Turning a dial on top of a robotic mower must raise the cutting unit that hangs below. This piece, on the dial's axis, turns rotation into lift. z = 0 is the middle position of the unit's two fingers; millimetres.

- Fingers: 5 thick, half-round underneath (their z is that of the round's centre), opposite each other, reaching from radius 22 to 34 in a ring of inner radius 32.5. They press down with up to 11 N in all, and must be free to rise.
- 160° of turn gives 40 of lift, z -20 to 20.
- The unit's motor top comes up to z -28.
- A fixed bridge, z 18.5 to 21.5 in a rectangular middle that reaches 12.7 from the axis toward the fingers and 19 across them, and above z 26 from there out to radius 34, has a hole of 11.2. The piece must hang in it while the dial is off.
- Lid: bore for a neck of 10 from z 24.5, where it is 10.4, narrowing to 10.2 under the O-ring; O-ring 10 × 2 at z 35.5.
- Dial: hub with a socket from z 37 to 43, with a flat 4 from the axis and a central 3.9 screw.
- No grease; 20,000 a year.

Two fingers opposite each other share the circle, so each can have a ramp of just under half a turn. A lead of 90 mm gives the 40 mm in 160°, and ramps of 172° leave a little at both ends.

At the ramp's mean radius of 25.4 mm the slope is 29°. That is too steep to hold by friction, so the load turns back with up to 11 × 90 / (2π) = 158 N mm, and the dial has to be held in its settings. Acetal suits dry sliding and keeps the hand force down.

The ramps are 2.2 mm walls that stand on a round floor and are open above, so the fingers can lift off. Because the walls reach down to the floor and spread slightly, the mould opens straight and no core has to unscrew. The floor lies 1 mm above the motor at its highest.

The middle is a hollow column that narrows to the 10 mm neck, with the flat and the screw's pilot at its top. Two slides form a groove for an E-clip, by which the piece hangs in the bridge.

The part in CadQuery (millimetres):

```python
"""Lifter. Hangs under the dial; its two ramps raise the cutting unit 40 in 160 degrees.
Heights here are 155 more than in the brief, whose z = 0 is CUP_TOP."""

import math
import cadquery as cq

DRAFT = math.tan(math.radians(1.5))  # of the flat
RIB_DRAFT = math.tan(math.radians(0.6))  # of the ramps and the neck
WALL = 2.5
PILOT_4 = 3.1


def polar(radius, angle):
    return (radius * math.cos(math.radians(angle)), radius * math.sin(math.radians(angle)))


CUP_TOP = 155
BRIDGE_FLOOR = (173.5, 176.5)
FINGER_R = 2.5
LEAD, RAMP_R, RAMP_T, LIFTER_R, LIFTER_Z = 90, 26.5, 2.2, 12, 128
RAMP_Z = CUP_TOP - FINGER_R * math.hypot(1, LEAD / (2 * math.pi * (RAMP_R - RAMP_T)))
RAMP_SPAN = (-84, 88)
NECK_Z, NECK_D, NECK_TOP = (179, 192), 10, 198
NECK_CLIP, NECK_CLIP_Z = (8, 1), 177.7  # DIN 6799; while the dial is off, the lifter hangs by it in the bridge


def turned(profile):
    """A section (radius, height), revolved about the Z axis."""
    return cq.Workplane("XZ").polyline(profile).close().revolve(360, (0, 0, 0), (0, 1, 0))


def pilot(d, mouth, floor):
    """The hole for a thread-forming screw, with its lead-in."""
    return turned([(0, mouth + 1), (d / 2 + 0.4, mouth + 1), (d / 2 + 0.4, mouth), (d / 2, mouth - 0.6), (d / 2 - 0.1, floor), (0, floor)])


def neck_r(z):
    """The lifter's neck, which is of full size at its O-ring."""
    return NECK_D / 2 - RIB_DRAFT * (z - NECK_Z[1] + 1.5)


def ramp():
    """The cam wall whose top edge passes under the finger at +y; it spreads toward its foot, for draft."""
    sections, count = [], 17
    for k in range(count):
        angle = RAMP_SPAN[0] + (RAMP_SPAN[1] - RAMP_SPAN[0]) * k / (count - 1)
        top, foot = RAMP_Z + LEAD * angle / 360, LIFTER_Z + 1
        spread, at_top, at_foot = RIB_DRAFT * (top - foot), 90 + angle, 90 + 1.02 * angle
        sections.append([
            cq.Vector(*polar(RAMP_R - RAMP_T - spread, at_foot), foot),
            cq.Vector(*polar(RAMP_R + spread, at_foot), foot),
            cq.Vector(*polar(RAMP_R, at_top), top),
            cq.Vector(*polar(RAMP_R - RAMP_T, at_top), top),
        ])
    rails = [cq.Edge.makeSpline([section[k] for section in sections], parameters=list(range(count))) for k in range(4)]
    sides = [cq.Face.makeRuledSurface(rails[k - 1], rails[k]) for k in range(4)]
    ends = [cq.Face.makeRuledSurface(cq.Edge.makeLine(a, b), cq.Edge.makeLine(d, c)) for a, b, c, d in (sections[0], sections[-1])]
    return cq.Workplane(obj=cq.Solid.makeSolid(cq.Shell.makeShell(sides + ends)))


def neck_flat():
    """The flat by which the dial turns the lifter."""
    foot = NECK_Z[1] + 0.3
    return (
        cq.Workplane("XZ")
        .polyline([(4, NECK_TOP), (7, NECK_TOP), (7, foot), (4 + DRAFT * (NECK_TOP - foot), foot)])
        .close()
        .extrude(5, both=True)
    )


def lifter_room():
    roof = BRIDGE_FLOOR[0] - 3.4
    return turned([(0, LIFTER_Z - 1), (LIFTER_R - 2.7, LIFTER_Z - 1), (LIFTER_R - 3.7, roof), (2.5, roof), (2.3, NECK_TOP - 13), (0, NECK_TOP - 13)])


roof, floor = BRIDGE_FLOOR[0] - 0.7, LIFTER_Z + WALL
body = turned([
    (0, LIFTER_Z),
    (RAMP_R + 0.8, LIFTER_Z),
    (RAMP_R + 0.7, floor),
    (LIFTER_R, floor),
    (LIFTER_R - 1, roof),
    (neck_r(roof), roof),
    (neck_r(NECK_TOP - 0.5), NECK_TOP - 0.5),
    (NECK_D / 2 - 0.6, NECK_TOP),
    (0, NECK_TOP),
])
body = body.edges().filter(lambda e: e.geomType() == "CIRCLE" and abs(e.radius() - (LIFTER_R - 1)) < 1e-4).fillet(2)

clip_groove = (
    cq.Workplane("XY", origin=(0, 0, NECK_CLIP_Z))
    .circle(NECK_D)
    .circle(NECK_CLIP[0] / 2)
    .extrude(NECK_CLIP[1] + 0.05)
)

lifter = (
    body
    .union(ramp())
    .union(ramp().rotate((0, 0, 0), (0, 0, 1), 180))
    .cut(clip_groove)
    .cut(lifter_room())
    .cut(neck_flat())
    .cut(pilot(PILOT_4, NECK_TOP, NECK_TOP - 11.5))
)

result = lifter
```
